Needed: a member that joins the two side rails of a field rig from below and carries its battery, two a year. From its middle, the 50 mm wide rails lie on its top face at ±525 mm, with one M8 bolt each, tightened to 15 N m. Corner brackets that keep the rails square are riveted to the top at ±375 and ±400 mm.

The battery tray takes six 4.8 mm rivets, also on top: at 65 and 20 mm left and 25 mm right of the middle, in two rows 12 mm either side of the centre line. Battery and tray weigh about 9 kg, and their centre lies 65 mm ahead of that line. Double the weight for rough ground. A clod can twist the right rail with 200 N m. Crop passes 180 mm below the rails' undersides, and the member gets wet and muddy.

The doubled battery load is 177 N near the middle of a 1,050 mm span. That gives 177 × 1.05/4 = 46 N m of bending, and the offset adds 177 × 0.065 = 11.5 N m of twist. A closed tube handles both. At 50 × 50 × 3 the bending stress is about 6 MPa, even across a pair of rivet holes, and the tube leaves 130 mm above the crop.

The right rail's twist loads it more: 200 N m gives about 30 MPa across the bolt holes.

Aluminium 6063-T6 is sawn to 1,100 mm, flush with the rails' outer faces. The top wall has 9 mm bolt holes. The bottom wall has 14.2 mm holes for sleeves that stand on the inside of the top wall, so 9.4 kN of bolt force doesn't flatten the tube. The ten rivet holes are drilled through brackets and tray once the frame is square.

The model, in build123d:

```python
"""Lower cross member."""

from collections import namedtuple
from build123d import *

TUBE, TUBE_R = 50, 2
WALL = 3
HALF = TUBE / 2
WIDTH = 1200  # over the legs
TOP, LEG_FOOT = 1135, 175
LEG_X = WIDTH / 2 - HALF
RAIL_X = LEG_X - TUBE
UPPER_Z, LOWER_Z = TOP - HALF, 755
RAIL_Z = LOWER_Z + TUBE
RAIL_TOP = RAIL_Z + HALF
RAIL_FRONT = -100
CROSS_L = WIDTH - 2 * TUBE
UPPER_CROSS_Y, LOWER_CROSS_Y = 415, 625
POST_Y, POST_FOOT = 975, 370
SPARE_D, RAIL_SPARE_Y, POST_SPARE_Z = 8.5, 115, 555  # open holes
CLEAR = {3: 3.4, 4: 4.5, 5: 5.5, 6: 6.6, 8: 9}  # ISO 273, medium
SLEEVE_D = {8: 14, 6: 12}
SLEEVE_PLAY = 0.2
DOWEL_PLAY = 0.05  # in a tube's reamed wall
RIVET, FOOT_RIVET = 4.8, 3.2  # blind rivets
RIVET_HOLE, FOOT_RIVET_HOLE = RIVET + 0.1, FOOT_RIVET + 0.1
RIVET_NUT_HOLE = 6
RIVET_NUT_HEAD = 7
FLANGE_HOLES, WEB_HOLES = (90, 115, 140), (100, 125)  # from the bracket's corner
KNEE_FLANGE_HOLES = (115, 165, 215, 265)
KNEE_WEB_HOLES = [(u, y) for u in WEB_HOLES for y in (18, 38)]
FOOT_RIVETS = [(x, z) for x in (-17, 17) for z in (335, 375)]
AXLE_Z = 210
ARM_ROWS = (-13, 27)  # above the axle
ARM_SCREWS, LEG_DOWELS = [(x, z) for x in (-15, 15) for z in ARM_ROWS], [(0, z) for z in ARM_ROWS]  # from the leg's middle
LEG_DOWEL = 8
DOWEL = 5
POST_SCREWS = (416, 450, 514)
POST_DOWELS = ((14, 411), (-14, 455))  # y, z
CAB_SCREWS = [(x, z) for x in (-170, 170) for z in (LOWER_Z, UPPER_Z)]
RESISTOR_FIX = 75
BATTERY_AT = (-20, 690)
TRAY_RIVETS = [(x, LOWER_CROSS_Y + y - BATTERY_AT[1]) for x in (-45, 0, 45) for y in (-12, 12)]  # from the tray's middle
STOP_X = 305
STOP_FIX = 20
BREAKER_X = 456
BREAKER_FIX = 33
SENSOR_Y = 358
SENSOR_FIX = [(-15, 16), (15, 16)]
BAR_SCREW_X = 140
X, Y, Z = Vector(1, 0, 0), Vector(0, 1, 0), Vector(0, 0, 1)
CUT = Mode.SUBTRACT
STANDING = (Align.CENTER, Align.CENTER, Align.MIN)


def pose(at, z=Z, x=None):
    """The place whose z axis runs along z from at."""
    return Location(Plane(origin=at, z_dir=z, x_dir=x))


def about(size, middle=0):
    return middle - size / 2, middle + size / 2


def rod(d, length, at=(0, 0, 0), way=Z, mode=Mode.ADD):
    with Locations(pose(at, way)):
        Cylinder(d / 2, length, align=STANDING, mode=mode)


def bore(d, length, at=(0, 0, 0), way=Z):
    rod(d, length, at, way, CUT)


Drilling = namedtuple("Drilling", "at way d depth sunk how")  # how: "drilled" or "reamed" in the jig, or "matched" to the sheet that is riveted there


def across(middle, way, d):
    """A hole through both walls of a tube."""
    return Drilling(Vector(middle) - way * HALF, way, d, TUBE, 0, "drilled")


def one_wall(middle, face, d, sunk=0, how="drilled"):
    """A hole in the wall that looks along face."""
    return Drilling(Vector(middle) + face * HALF, -face, d, WALL, sunk, how)


def sleeved(size, middles, face):
    """A bolt's hole in the wall that is clamped, and its sleeve's in the other."""
    return [hole for middle in middles for hole in (one_wall(middle, face, CLEAR[size]), one_wall(middle, -face, SLEEVE_D[size] + SLEEVE_PLAY))]


def dowelled(d, middles, face):
    return [one_wall(middle, face, d + DOWEL_PLAY, how="reamed") for middle in middles]


def riveted(middles, face, d=RIVET_HOLE):
    """Drilled through the sheet's own holes, with the sheet clamped to the bolted and squared frame."""
    return [one_wall(middle, face, d, how="matched") for middle in middles]


def nutted(middles, face=Z):
    return [one_wall(middle, face, RIVET_NUT_HOLE, RIVET_NUT_HEAD) for middle in middles]


def rail_holes(inward, flange_holes):
    return (sleeved(8, [(0, HALF, 0)], -inward) + sleeved(8, [(0, UPPER_CROSS_Y, 0)], Z) + sleeved(8, [(0, LOWER_CROSS_Y, 0)], -Z) + [across((0, RAIL_SPARE_Y, 0), X, SPARE_D)]
            + riveted([(0, u, 0) for u in flange_holes], Z) + riveted([(0, LOWER_CROSS_Y + HALF - u, 0) for u in FLANGE_HOLES], inward))


def leg_holes(inward, web_holes):
    return (sleeved(8, [(0, 0, z) for z in (LOWER_Z, UPPER_Z)], Y) + sleeved(8, [(0, 0, RAIL_Z)], inward)
            + riveted([(0, y - HALF, RAIL_TOP + u) for u, y in web_holes], inward) + riveted([(x, 0, z) for x, z in FOOT_RIVETS], -Y, FOOT_RIVET_HOLE)
            + sleeved(6, [(x, 0, AXLE_Z + z) for x, z in ARM_SCREWS], -Y) + dowelled(LEG_DOWEL, [(x, 0, AXLE_Z + z) for x, z in LEG_DOWELS], -Y))


def on_x(*places):
    return [(x, 0, 0) for x in places]


GUSSET_WEB_HOLES = [(u, HALF) for u in WEB_HOLES]
BEAM_NUTS = [x + s * fix for x, fix in ((STOP_X, STOP_FIX), (BREAKER_X, BREAKER_FIX)) for s in (-1, 1)]
BEAM_HOLES = sleeved(8, on_x(-LEG_X, LEG_X), -Y) + sleeved(6, on_x(*[x for x, z in CAB_SCREWS if z == LOWER_Z]), -Y)
TUBES = {  # axis, from, to, holes
    "Left leg": ("Z", LEG_FOOT, TOP, leg_holes(X, GUSSET_WEB_HOLES)),
    "Right leg": ("Z", LEG_FOOT, TOP, leg_holes(-X, KNEE_WEB_HOLES)),
    "Upper beam": ("X", *about(WIDTH), BEAM_HOLES + nutted(on_x(*BEAM_NUTS))),
    "Lower beam": ("X", *about(WIDTH), BEAM_HOLES + nutted(on_x(-RESISTOR_FIX, RESISTOR_FIX), Y)),
    "Left rail": ("Y", RAIL_FRONT, LOWER_CROSS_Y + HALF, rail_holes(X, FLANGE_HOLES)),
    "Right rail": ("Y", RAIL_FRONT, POST_Y + HALF,
                   rail_holes(-X, KNEE_FLANGE_HOLES) + sleeved(8, [(0, POST_Y, 0)], X) + riveted([(0, POST_Y - HALF - u, 0) for u in WEB_HOLES], X)
                   + nutted([(x, SENSOR_Y + y, 0) for x, y in SENSOR_FIX])),
    "Upper cross member": ("X", *about(CROSS_L), sleeved(8, on_x(-RAIL_X, RAIL_X), -Z) + sleeved(6, on_x(-BAR_SCREW_X, BAR_SCREW_X), -Y)),
    "Lower cross member": ("X", *about(CROSS_L),
                           sleeved(8, on_x(-RAIL_X, RAIL_X), Z) + riveted(on_x(*[s * (RAIL_X - HALF - u) for s in (-1, 1) for u in WEB_HOLES]), Z)
                           + riveted([(BATTERY_AT[0] + x, BATTERY_AT[1] + y - LOWER_CROSS_Y, 0) for x, y in TRAY_RIVETS], Z)),
    "Tail post": ("Z", POST_FOOT, RAIL_TOP,
                  sleeved(8, [(0, 0, RAIL_Z)], -X) + [across((0, 0, POST_SPARE_Z), Y, SPARE_D)]
                  + riveted([(0, 0, RAIL_TOP - u) for u in FLANGE_HOLES], -Y) + riveted([(0, 0, RAIL_TOP - u) for u in WEB_HOLES], -X)
                  + sleeved(6, [(0, 0, z) for z in POST_SCREWS], X) + dowelled(DOWEL, [(0, y, z) for y, z in POST_DOWELS], X)),
}
AXES = {"X": X, "Y": Y, "Z": Z}
name = "Lower cross member"

axis, start, end, holes = TUBES[name]
with BuildPart() as tube:
    with BuildSketch(Plane(origin=AXES[axis] * start, z_dir=AXES[axis])):
        RectangleRounded(TUBE, TUBE, TUBE_R)
        Rectangle(TUBE - 2 * WALL, TUBE - 2 * WALL, mode=CUT)
    extrude(amount=end - start)
    for hole in holes:
        bore(hole.d, hole.depth, hole.at, hole.way)
        if hole.sunk:
            with Locations(pose(hole.at, -hole.way)):
                CounterSinkHole(hole.d / 2, hole.sunk / 2, WALL, 90)

result = tube.part
```
